The base carries a bench microtome's whole mechanism. In mm: x forward from the machine's rear, y to the left of the user who faces it, z above the bench.

Standing on it at z 66: column (M6, x 174/246, y 62/86), shaft block (M6, x 122/194, y −66/−84), blade bed (M6, x 305, y ±45; x 370/436, y ±26), brake post (M5, x 139/177, y −116), motor (M5, x 34.7/86.7, y −84), electronics (M5, x 52/132, y 84).

Six 15 mm feet: M5, x 25/267, y ±128; x 444, y ±60. Hood: M4, x 42/250, y ±146, z 34. Waste tray: 153 wide inside, magnets at x 460, y ±35, z 48.

Brake, x 158: 12 mm shaft, z 36, its eccentric pin reaching in to y −115.3; upright 12 mm tappet, y −120; M5 stop from below, y −132.5.

The cut presses the blade (x 406) down with 50 N. A fan with a 76 mm bore draws air through. 300 a year.

The blade stands far in front of the column, so the base must not bend between them. Cast iron adds mass and damping, and sand casting suits a ribbed slab of this size at 300 a year.

A tongue 152 mm wide carries the blade, 123 mm ahead of the main body. As a plain 10 mm deck it would bend 50 × 123³/(3 × 110,000 × 12,700) = 0.022 mm under the cut. The 8 mm rim, 42 mm high with the deck, makes it about 18 times stiffer. Ribs of 8 mm divide the main body into six bays. They are close to the deck's thickness, so the iron cools evenly, and the bays have 2° of draft.

All frame parts stand on one level, which is milled in one setting. The foot bosses reach 9 mm below the rim, so on the underside only they and the seat of the brake's stop screw need milling. That screw's tip ends the brake's turn: with its seat 0.8 mm too high, the brake no longer passes its dead centre and does not stay on. The boss therefore needs 2 mm of stock there, faced off to z 24. The tray's magnets hold directly on the iron front. A boss under the deck holds the brake's two 12 mm bores. Fifty-six 10 mm holes pass 4,400 mm² of air, about the fan's own bore.

CAD program (CadQuery, mm):

```python
"""Base. x runs to the rear here, so the brief's x are negative; y and z are as in the brief."""

from math import radians, tan
import cadquery as cq

UP = (0, 0, 1)
DOWN = (0, 0, -1)
LEFT = (0, 1, 0)
SIDES = (-1, 1)
PITCH = {3: 0.5, 4: 0.7, 5: 0.8, 6: 1, 8: 1.25}  # ISO 261 coarse
HOOD_BOTTOM = 24
HOOD_SCREW_X, HOOD_SCREW_Z = (-250, -42), 34
DECK, DECK_T, RIB, RIB_Y = 66, 10, 8, 50
BASE_X, BASE_HALF, TONGUE_FRONT, TONGUE_HALF = (-283, -9), 146, -460, 76
FOOT_H = 15
FEET = [(x, s * y, FOOT_H) for x, y in ((-25, 128), (-267, 128), (-444, 60)) for s in SIDES]
VENTS = [(x, y, DECK) for x in range(-140, -50, 14) for y in (-28, -14, 0, 14, 28, 62, 112, 126)]  # as much as the fan's bore
GUIDE_SCREWS = [(x, s * 26) for x in (-436, -370) for s in SIDES]
BED_SCREWS = [(-305, s * 45) for s in SIDES]
SHAFT_X = -158
BLOCK_SCREWS = [(s * 36, y) for s in SIDES for y in (66, 84)]
MOTOR_X = -60.7
BRACKET_SCREWS = [(s * 26, 84) for s in SIDES]
BRAKE_Z = 36
BRAKE_Y = -120
BRAKE_STOP_Y = -132.5
POST_SCREWS = [(s * 19, -116) for s in SIDES]
COLUMN_X = -210
COLUMN_SCREWS = [(s * 36, y) for s in SIDES for y in (62, 86)]
CHASSIS_X = -92
CHASSIS_SCREWS = [(s * 40, 84) for s in SIDES]


def level(points, z):
    return [(x, y, z) for x, y in points]


def drill(body, places, way, d, depth):
    rods = [cq.Solid.makeCylinder(d / 2, depth, cq.Vector(*p), cq.Vector(*way)) for p in places]
    return body.cut(cq.Workplane().newObject(rods))


def tap(body, places, way, d, depth):
    """A blind thread, with its core hole three pitches deeper."""
    body = drill(body, places, way, d, depth)
    return drill(body, places, way, round(d - PITCH[d], 1), depth + 3 * PITCH[d])


DECK_THREADS = {
    6: [*((COLUMN_X + x, y) for x, y in COLUMN_SCREWS), *((SHAFT_X + x, -y) for x, y in BLOCK_SCREWS), *GUIDE_SCREWS, *BED_SCREWS],
    5: [*((MOTOR_X + x, -y) for x, y in BRACKET_SCREWS), *((CHASSIS_X + x, y) for x, y in CHASSIS_SCREWS), *((SHAFT_X + x, y) for x, y in POST_SCREWS)],
}


def base_casting():
    """The ribbed slab."""
    bays_x = ((BASE_X[0] + RIB, SHAFT_X - RIB / 2), (SHAFT_X + RIB / 2, BASE_X[1] - RIB))
    bays_y = ((RIB - BASE_HALF, -RIB_Y), (RIB - RIB_Y, RIB_Y - RIB), (RIB_Y, BASE_HALF - RIB))
    bays = [(xs, ys) for xs in bays_x for ys in bays_y] + [((TONGUE_FRONT + RIB, BASE_X[0]), (RIB - TONGUE_HALF, TONGUE_HALF - RIB))]
    side = [(BASE_X[1], BASE_HALF, 18), (BASE_X[0], BASE_HALF, 18),
            (BASE_X[0], TONGUE_HALF, 10), (TONGUE_FRONT, TONGUE_HALF, 14)]
    base = (
        cq.Workplane("XY", origin=(0, 0, HOOD_BOTTOM))
        .polyline([(x, y) for x, y, r in side] + [(x, -y) for x, y, r in reversed(side)])
        .close()
        .extrude(DECK - HOOD_BOTTOM)
    )
    for x, y, r in side:
        for s in SIDES:
            corner = cq.selectors.NearestToPointSelector((x, s * y, (HOOD_BOTTOM + DECK) / 2))
            base = base.edges(corner).fillet(r)
    for (x0, x1), (y0, y1) in bays:
        bay = (
            cq.Workplane("XY", origin=((x0 + x1) / 2, (y0 + y1) / 2, HOOD_BOTTOM))
            .placeSketch(cq.Sketch().rect(x1 - x0, y1 - y0).vertices().fillet(12))
            .extrude(DECK - DECK_T - HOOD_BOTTOM, taper=2)
            .faces(">Z")
            .edges()
            .fillet(3)
        )
        base = base.cut(bay)
    foot = DECK - 1 - FOOT_H
    feet = [cq.Solid.makeCone(14, 14 + foot * tan(radians(1.5)), foot, cq.Vector(*p), cq.Vector(*UP)) for p in FEET]
    base = base.union(cq.Workplane().newObject(feet))
    boss = (  # boss for the brake
        cq.Workplane("XY", origin=(SHAFT_X, BRAKE_Y - 5, DECK - 1))
        .placeSketch(cq.Sketch().rect(24, 38).vertices().fillet(6))
        .extrude(HOOD_BOTTOM + 1 - DECK, taper=2)
    )
    return base.union(boss)


base = base_casting()
for d, places in DECK_THREADS.items():
    base = drill(base, level(places, DECK), DOWN, d, DECK_T + 3)
base = drill(base, VENTS, DOWN, 10, DECK_T)
base = tap(base, FEET, UP, 5, 12)
for s in SIDES:
    base = tap(base, [(x, s * BASE_HALF, HOOD_SCREW_Z) for x in HOOD_SCREW_X], (0, -s, 0), 4, 10)
base = drill(base, [(SHAFT_X, -BASE_HALF, BRAKE_Z)], LEFT, 12, 34)
point = cq.Solid.makeCone(5.9, 0, 3.55, cq.Vector(SHAFT_X, 34 - BASE_HALF, BRAKE_Z), cq.Vector(*LEFT))
base = base.cut(cq.Workplane(obj=point))  # the drill's point
base = drill(base, [(SHAFT_X, BRAKE_Y, DECK)], DOWN, 12, DECK - HOOD_BOTTOM)
base = drill(base, [(SHAFT_X, BRAKE_STOP_Y, HOOD_BOTTOM)], UP, 5, BRAKE_Z - HOOD_BOTTOM)

result = base
```
